- Half of a robot car's gearbox, on the side away from the wheel; 20,000 a year.
- Datum: output axis at the seam. X points away from the motor; D is depth from the seam, mm.
- Other half: has 1.7 sockets, 2.5 deep, at X 8.3, ±8.3. Two 1.7 tapping screws reach D 6.2 at X −23, ±5.2.
- Output shaft: 5.4 journal, with a thrust flange at D 7.95.
- Fixed gear pin: diameter 2, at X −12, ending at D 8.2. At stall this half takes about 3 N from it.
- Crown gear on that pin: radius 9.1, back at D 4.3. The motor's pinion pushes its rim toward this shell with 0.3 N near X −20.
- Gear on the output axis: radius 9.4.
- Motor: 20.1 round, 15.1 over flats, front at X −26.6, nose 6.15. A soft strap holds it; its 5.6 × 5.2 window starts at X −31.6.
- Outside: clamp plates at D 9.4, M3 screws at X −20.6, 17.5 apart; body 22.4 high.

This half locates the pin, the shaft and half the motor, so one moulding should hold them all in line. ABS is stiff and shrinks little. Walls are 1.3 mm round the gears and 0.9 to 1.0 mm round the motor, with 0.6° of draft from the seam.

A 4.4 mm sleeve grips the pin in a 1.97 mm bore, 3.85 mm long. Its face is at D 4.35, so the crown gear can back away from the motor's pinion by only 0.05 mm. A 1 mm rib stands at the same height behind the gear's rim, where the pinion would otherwise tilt it out of mesh.

The shaft runs in a 5.6 mm bore. Two 1.6 mm pegs locate the other half, and 1.36 mm pilot holes, 7.5 mm deep, take the tapping screws. Webs tie these bosses into the corners.

The motor lies in a neck with matching flats. A ramped lug outside lets the strap slide on. Its steep face at X −31.2 stretches the strap by 0.4 mm, so the motor stays pulled home. A small drilled tab stands at the front end.

The model, in CadQuery:

```python
"""Inner shell. Carries the gear pin, the pegs, the screws' pilot holes and the tab. A rib backs the crown gear's rim where the motor's pinion presses on it."""

from math import radians, tan
import cadquery as cq

SIDES = (1, -1)  # toward +Y, toward -Y
DRAFT = 0.6
LEAD_IN = 0.3
BOX_FRONT, BOX_REAR, BOX_H, BOX_HALF, BOX_CORNER, BOX_WALL = 11.2, -25.6, 22.4, 9.4, 4.5, 1.3
ROOM_HALF = BOX_HALF - BOX_WALL
NECK_END, NECK_HALF, MOTOR_FACE = -37.5, 8.6, -26.6
MOUNT_X, MOUNT_PITCH, MOUNT_D = -20.6, 17.5, 3.1  # TT gearmotor: two M3 holes 17.5 apart
SHELL_SCREWS = [(-23.0, s * 5.2) for s in SIDES]
PEGS, PEG_D, PEG_H = [(8.3, s * 8.3) for s in SIDES], 1.6, 2.0
LUG_X, LUG_L, LUG_W, LUG_H = -31.2, 3.0, 4.6, 2.0
TAB, TAB_T, TAB_HOLE = 5.0, 2.6, 2.6
SHAFT_D = 5.4
RUN = 0.2
GEAR_PIN_GRIP = 0.03
MODULE = 0.5
SLOW_PINION = 16
SLOW_WHEEL = 32
PIN_X = -MODULE * (SLOW_PINION + SLOW_WHEEL) / 2
PIN_D = 2.0
PIN_Z = -8.2
SLEEVE_D = 4.4
CROWN_PLAY = 0.05
BACKING_W = 1.0
CROWN_Z0 = -4.3
CROWN_R0 = 7.8
CAN_D = 20.1
CAN_FLATS = 15.1
NOSE_D = 6.15


def drafted(r, depth):
    """The radius at the mouth of a drafted hole that has radius r at its bottom."""
    return r + depth * tan(radians(DRAFT))


def cones(spots, r_bottom, r_top, height):
    """Upright cones that stand on Z = 0 at the given spots."""
    return cq.Workplane("XY").pushPoints(spots).eachpoint(
        lambda loc: cq.Solid.makeCone(r_bottom, r_top, height).moved(loc)
    )


def mouth(d, x, z):
    """The lead-in of a bore of diameter d that runs upward from a face at height z."""
    return cq.Solid.makeCone(d / 2 + LEAD_IN, d / 2, LEAD_IN, cq.Vector(x, 0, z))


def flatted(d, flats):
    """A circle with two flats, which face +Y and -Y."""
    return cq.Sketch().circle(d / 2).rect(d + 1, flats, mode="i")


def box_plan(inset=0.0):
    return (
        cq.Sketch()
        .push([((BOX_FRONT + BOX_REAR) / 2, 0)])
        .rect(BOX_FRONT - BOX_REAR - 2 * inset, BOX_H - 2 * inset)
        .reset()
        .vertices(">X")
        .fillet(BOX_CORNER - inset)
    )


def shell_half():
    """What both shells share; the seam lies at Z = 0."""
    mounts = [(MOUNT_X, s * MOUNT_PITCH / 2) for s in SIDES]
    neck = (
        cq.Workplane("YZ", origin=(NECK_END, 0, 0))
        .placeSketch(flatted(BOX_H - 0.4, 2 * NECK_HALF))
        .extrude(BOX_REAR - NECK_END + 0.5)
        .intersect(cq.Workplane("XY").rect(-2 * NECK_END, 2 * BOX_H).extrude(BOX_HALF, taper=DRAFT))
    )
    pocket = (
        cq.Workplane("YZ", origin=(MOTOR_FACE, 0, 0))
        .placeSketch(flatted(CAN_D + 0.1, CAN_FLATS + 0.1))
        .extrude(NECK_END - MOTOR_FACE - 1)
        .intersect(
            cq.Workplane("XY", origin=(MOTOR_FACE - BOX_H / 2, 0, 0))
            .rect(BOX_H, 2 * BOX_H)
            .extrude(BOX_HALF, taper=DRAFT)
        )
    )

    room = cq.Workplane("XY").placeSketch(box_plan(BOX_WALL)).extrude(ROOM_HALF, taper=DRAFT)
    for spots, r in ((mounts, 2.5), (SHELL_SCREWS, 1.9), (PEGS, 1.8)):
        room = room.cut(cones(spots, r, drafted(r, ROOM_HALF), ROOM_HALF))
    # webs that tie the bosses into the corners
    for x, (boss_x, boss_y) in ((BOX_REAR, (MOUNT_X, SHELL_SCREWS[0][1])), (BOX_FRONT, PEGS[0])):
        half_x, half_y = abs(boss_x - x), BOX_H / 2 - boss_y
        for s in SIDES:
            room = room.cut(
                cq.Workplane("XY", origin=(x, s * BOX_H / 2, 0))
                .rect(2 * half_x, 2 * half_y)
                .workplane(offset=ROOM_HALF)
                .rect(2 * drafted(half_x, ROOM_HALF), 2 * drafted(half_y, ROOM_HALF))
                .loft(ruled=True)
            )

    # ramped lug for the strap
    lug = (
        cq.Workplane("XZ")
        .polyline([
            (LUG_X, NECK_HALF),
            (LUG_X, NECK_HALF + LUG_H),
            (LUG_X - 1.2, NECK_HALF + LUG_H),
            (LUG_X - LUG_L, NECK_HALF),
        ])
        .close()
        .extrude(LUG_W / 2, both=True)
    )
    return (
        cq.Workplane("XY")
        .placeSketch(box_plan())
        .extrude(BOX_HALF, taper=DRAFT)
        .faces(">Z")
        .edges()
        .fillet(0.5)
        .union(neck)
        .union(lug)
        .cut(room)
        .cut(pocket)
        .cut(cq.Workplane("YZ", origin=(MOTOR_FACE, 0, 0)).circle(NOSE_D / 2 + 0.05).extrude(3, both=True))
        .cut(cq.Workplane("XY").circle((SHAFT_D + RUN) / 2).extrude(2 * BOX_HALF))
        .cut(mouth(SHAFT_D + RUN, 0, ROOM_HALF))
        .cut(cones(mounts, drafted(MOUNT_D / 2, BOX_HALF), MOUNT_D / 2, BOX_HALF))
        # cores out the corners
        .cut(cones([(BOX_REAR + 1.6, s * 8.3) for s in SIDES], drafted(0.75, 6), 0.75, 6))
    )


boss_z = CROWN_PLAY - CROWN_Z0
boss = cq.Solid.makeCone(SLEEVE_D / 2, SLEEVE_D / 2 + 0.1, ROOM_HALF - boss_z, cq.Vector(PIN_X, 0, boss_z))
pin_hole = (
    cq.Workplane("XY", origin=(PIN_X, 0, boss_z))
    .circle((PIN_D - GEAR_PIN_GRIP) / 2)
    .extrude(-PIN_Z - boss_z)
)

rib_l = PIN_X - CROWN_R0 - BOX_REAR
rib = (
    cq.Workplane("XY", origin=(PIN_X - CROWN_R0 + BACKING_W - rib_l / 2, 0, boss_z))
    .placeSketch(cq.Sketch().rect(rib_l, BACKING_W).vertices().fillet(0.3))
    .extrude(ROOM_HALF - boss_z, taper=-DRAFT)
)
tab = (
    cq.Workplane("XY", origin=(BOX_FRONT + TAB / 2 - 0.25, 0, 0))
    .rect(TAB + 0.5, TAB)
    .circle(TAB_HOLE / 2)
    .extrude(TAB_T)
)

shell = (
    shell_half()
    .union(cq.Workplane(obj=boss))
    .cut(pin_hole)
    .cut(mouth(PIN_D - GEAR_PIN_GRIP, PIN_X, boss_z))
    .union(rib)
    .union(tab)
    .union(cq.Workplane("XY").pushPoints(PEGS).circle(PEG_D / 2).extrude(-PEG_H))
    .faces("<Z")
    .edges()
    .chamfer(0.3)
    .cut(cq.Workplane("XY").pushPoints(SHELL_SCREWS).circle(0.68).extrude(ROOM_HALF - 0.6))
)

result = shell
```
